- Housing of a double-acting air cylinder, 40 mm bore, 20 mm stroke. 3,000 a year, at low cost.
- Datum: middle of the rear face, z forward, ports on -y.
- The piston seal sweeps z 10.4 to 36.2. An elastic ring, 25 mm outside, lands at z 5; a domed screw head, 8.7 mm across at that level, may go 1.3 mm deeper.
- Front cover: 39.95 mm spigot from z 38, 41.8 × 1.4 mm flange from z 41.5, circlip DIN 472 42 × 1.75.
- Guide rods, 8 mm, at (-20, -20) and (20, 20), each in 24 mm of 10 mm bushes, reach down to z 1.
- M5 mounting screws at (20, -20) and (-20, 20).
- Two G1/8 ports, 8 mm full thread.
- Magnetic switch slots: 4 mm mouth, 6 mm behind.
- 10 bar, proof 15; knocks of 6.8 kN at either end.
- Room: 60 × 70 mm, up to z 53.

The switch slots run the full length, so the outline is extruded, 52 mm square, and 3,000 a year repays the die. Aluminium lets the switches sense the piston. 6061-T6 is chosen for the knock on the circlip groove.

The profile is solid. A blind bore leaves a 5 mm rear wall in one piece, with a 1.6 mm pocket for the screw head. The bore is honed to 40.04 mm before hard anodising. Ahead of it, a 42 mm seat and a 44.5 mm groove take the cover and circlip.

A rib 6.5 mm high gives the ports their thread depth. From them, 2 mm drillings enter at z 8 and 37.3, outside the seal's sweep.

The bush seats leave 1 mm of side wall. The lip in front of the circlip is 2.15 mm, short of the standard 3.8 mm, to keep the body at 47 mm; its fatigue life must be tested.

The model, in build123d:

```python
"""Body. Origin: the middle of the rear face."""

import math
from build123d import *

BORE = 40
BREAK = 0.3  # edge breaks and small lead-ins
BODY_W = 52
BODY_L = 47
BODY_CORNER = 2
PROFILE_R = 0.4  # on every corner of the section
RIB_W = 16  # port rib, across its face
RIB_H = 6.5
RIB_FLANK = 30  # degrees
SLOT_ANGLE = 24  # the switch slots beside the rib point at the bore's axis
SLOT_MOUTH = 4
SLOT_FLOOR = 23.8  # from the axis
SLOT_W, SLOT_H = 6, 3.7  # undercut behind the mouth
CHANNEL_MOUTH = 19  # switch channels in the other three faces
CHANNEL_DEPTH = 2.8
CHANNEL_LIP = 1.3
CHANNEL_UNDERCUT = 1
FIN_W = 2.2
HONED_D = BORE + 0.04  # under the coat; coated and polished, the bore is 40 H8
REAR_WALL = 5  # one piece with the body: it takes the inward knock, and needs no ring or seal
RELIEF_D, RELIEF_L, RELIEF_R = BORE + 1, 3.5, 1.2  # run-out for the hone; it also leads the air round the piston
RELIEF_RAMP = 30  # degrees
HEAD_POCKET_D, HEAD_POCKET_DEPTH = 10, 1.6  # clears the piston screw even with the bumper pressed flat
SEAT_D = 42
CLIP_LIP = 2.15  # face to groove: short of the standard's 3.8, so the body is of 6061, and the groove is left bare
CLIP_GROOVE_D, CLIP_GROOVE_W = 44.5, 1.85  # the tool leaves R0.15 in its corners
FLANGE_ROOM = 1.5  # shoulder to groove
FRONT_SEAT = CLIP_LIP + CLIP_GROOVE_W + FLANGE_ROOM
BORE_LEAD, BORE_LEAD_L = 0.4, 0.7  # 30 degree lead-in for the seals
CORNER_PITCH = 40
GUIDES = [(side * CORNER_PITCH / 2, side * CORNER_PITCH / 2) for side in (-1, 1)]
MOUNTS = [(-x, y) for x, y in GUIDES]
GUIDE_CLEAR_D = 8.5  # runs through to the rear face
MOUNT_D = 5.5  # for M5 socket screws ISO 4762
MOUNT_CBORE_D = 10
MOUNT_CBORE_DEPTH = 7  # at both ends
GUIDE_BUSH_OD = 10
GUIDE_BUSH_L = 12
GUIDE_BUSHES = 2  # on each rod
GUIDE_BUSH_SUNK = 0.5
GUIDE_SEAT_DEPTH = GUIDE_BUSHES * GUIDE_BUSH_L + GUIDE_BUSH_SUNK
PORT_Y = -BODY_W / 2 - RIB_H
PORT_INSET = 11  # from each end
PORT_Z = (PORT_INSET, BODY_L - PORT_INSET)  # extend, retract
PORT_THREAD = 9.73
PORT_CORE = 8.8
PORT_THREAD_DEPTH, PORT_DEPTH = 9.8, 11.2  # 8 of full thread from the face, and two pitches of run-out
AIR_D = 2  # drillings from the ports into the bore
AIR_Z = (PORT_Z[0] - 3, PORT_Z[1] + 1.3)  # beyond the travel of the piston seal, with the bumpers pressed flat
UP = (Align.CENTER, Align.CENTER, Align.MIN)
DOWN = (Align.CENTER, Align.CENTER, Align.MAX)


def rims(part, d, *heights):
    """The round edges of diameter d that lie at these heights."""
    return part.edges().filter_by(GeomType.CIRCLE).filter_by(
        lambda e: abs(2 * e.radius - d) < 0.001 and any(abs(e.arc_center.Z - z) < 0.001 for z in heights))


def body_section():
    """The outline of the extrusion."""
    outward = (Align.CENTER, Align.MAX)
    with BuildSketch(mode=Mode.PRIVATE) as section:
        Rectangle(BODY_W, BODY_W)
        chamfer(section.vertices(), BODY_CORNER)
        with Locations((0, -BODY_W / 2)):  # port rib
            Trapezoid(RIB_W + 2 * RIB_H * math.tan(math.radians(RIB_FLANK)), RIB_H, 90 - RIB_FLANK, rotation=180, align=(Align.CENTER, Align.MIN))
        with Locations(*[Rot(0, 0, side * SLOT_ANGLE) * Pos(0, -SLOT_FLOOR) for side in (-1, 1)]):  # switch slots
            Rectangle(SLOT_W, SLOT_H, align=outward, mode=Mode.SUBTRACT)
            Rectangle(SLOT_MOUTH, 2 * RIB_H, align=outward, mode=Mode.SUBTRACT)
        with Locations(*[Rot(0, 0, turn) * Pos(0, CHANNEL_DEPTH - BODY_W / 2) for turn in (90, 180, 270)]):  # channels
            Rectangle(CHANNEL_MOUTH + 2 * CHANNEL_UNDERCUT, CHANNEL_DEPTH - CHANNEL_LIP, align=outward, mode=Mode.SUBTRACT)
            Rectangle(CHANNEL_MOUTH, CHANNEL_DEPTH, align=outward, mode=Mode.SUBTRACT)
            Rectangle(FIN_W, CHANNEL_DEPTH, align=outward)
        fillet(section.vertices(), PROFILE_R)
    return section.sketch


def bore_room():
    """Relief, bore, cover seat and circlip groove, from the rear wall to the front face."""
    shoulder, lip, relief = BODY_L - FRONT_SEAT, BODY_L - CLIP_LIP, REAR_WALL + RELIEF_L
    ramp = (RELIEF_D - HONED_D) / 2 / math.tan(math.radians(RELIEF_RAMP))
    with BuildPart(mode=Mode.PRIVATE) as room:
        with BuildSketch(Plane.XZ):
            Polygon((0, REAR_WALL), (RELIEF_D / 2, REAR_WALL), (RELIEF_D / 2, relief - ramp), (HONED_D / 2, relief),
                    (HONED_D / 2, shoulder - BORE_LEAD_L), (HONED_D / 2 + BORE_LEAD, shoulder), (SEAT_D / 2, shoulder),
                    (SEAT_D / 2, lip - CLIP_GROOVE_W), (CLIP_GROOVE_D / 2, lip - CLIP_GROOVE_W), (CLIP_GROOVE_D / 2, lip), (SEAT_D / 2, lip),
                    (SEAT_D / 2, BODY_L - BREAK), (SEAT_D / 2 + BREAK, BODY_L), (0, BODY_L), align=None)
        revolve(axis=Axis.Z)
        fillet(rims(room, RELIEF_D, REAR_WALL), RELIEF_R)
    return room.part


with BuildPart() as body:
    with BuildSketch():
        add(body_section())
    extrude(amount=BODY_L)
    add(bore_room(), mode=Mode.SUBTRACT)
    with Locations((0, 0, REAR_WALL)):
        Hole(HEAD_POCKET_D / 2, HEAD_POCKET_DEPTH)
    with Locations(*[(x, y, BODY_L) for x, y in GUIDES]):
        CounterBoreHole(GUIDE_CLEAR_D / 2, GUIDE_BUSH_OD / 2, GUIDE_SEAT_DEPTH)
    with Locations(*[(x, y, BODY_L) for x, y in MOUNTS]):
        CounterBoreHole(MOUNT_D / 2, MOUNT_CBORE_D / 2, MOUNT_CBORE_DEPTH)
    with Locations(*MOUNTS):
        Cylinder(MOUNT_CBORE_D / 2, MOUNT_CBORE_DEPTH, align=UP, mode=Mode.SUBTRACT)
    chamfer(rims(body, GUIDE_BUSH_OD, BODY_L) + rims(body, MOUNT_CBORE_D, 0) + rims(body, GUIDE_CLEAR_D, 0), BREAK)
    with Locations(*[Location((0, PORT_Y, z), (90, 0, 0)) for z in PORT_Z]):
        Cone(PORT_THREAD / 2, PORT_THREAD / 2 + BREAK, BREAK, align=DOWN, mode=Mode.SUBTRACT)
        Cylinder(PORT_THREAD / 2, PORT_THREAD_DEPTH, align=DOWN, mode=Mode.SUBTRACT)
        Cylinder(PORT_CORE / 2, PORT_DEPTH, align=DOWN, mode=Mode.SUBTRACT)
    with Locations(*[Location((0, PORT_Y, z), (90, 0, 0)) for z in AIR_Z]):
        Cylinder(AIR_D / 2, -PORT_Y, align=DOWN, mode=Mode.SUBTRACT)

result = body.part
```
